In the neck of a guide robot, two sealed ball bearings of 25 × 37 × 7 mm sit in one 37 mm bore and carry a slowly turning head of about 4 kg. Their facing sides must stay 26 mm apart. The upper outer ring rests under a shoulder in the housing, a retainer holds the lower one from below, and the head's weight has to pass from the upper outer ring to the lower. Between the inner rings a sleeve of 28.5 mm outside diameter, also 26 mm long, turns with the shaft. The neck is indoors and dry, and 100 are needed a year.

What matters here is length. The part is a plain tube, 26 mm long, turned to the same length as the sleeve between the inner rings. If the two differed, tightening the shaft's nut would load the balls endwise or leave play.

The outside is 36.9 mm, so it slides into the 37 mm bore after the upper bearing without scraping the seat. The 33.4 mm bore keeps it on the outer rings only and leaves 2.4 mm to the turning sleeve.

With 0.3 mm chamfers the end faces are still 1.15 mm wide, about 127 mm². The head's 40 N gives 0.3 MPa there, so strength decides nothing. Aluminium 6061 turns cleanly from bar and needs no coating in a closed housing.

CAD program (CadQuery, mm):

```python
"""Outer spacer."""

import cadquery as cq

BEARING_6805 = (25, 37, 7)
BEARING_SPAN = 26


def turned(profile):
    """A piece of revolution about z, from its (radius, z) outline."""
    return cq.Workplane("XZ").polyline(profile).close().revolve(360, (0, 0), (0, 1))


def ring(outer, inner, length, edge=0.3):
    """The outline of a tube with chamfered ends."""
    a, b = inner / 2, outer / 2
    return [(a + edge, 0), (b - edge, 0), (b, edge), (b, length - edge), (b - edge, length), (a + edge, length), (a, length - edge), (a, edge)]


OUTER_SPACER = ring(BEARING_6805[1] - 0.1, 33.4, BEARING_SPAN)


def make_outer_spacer():
    return turned(OUTER_SPACER)


result = make_outer_spacer()
```
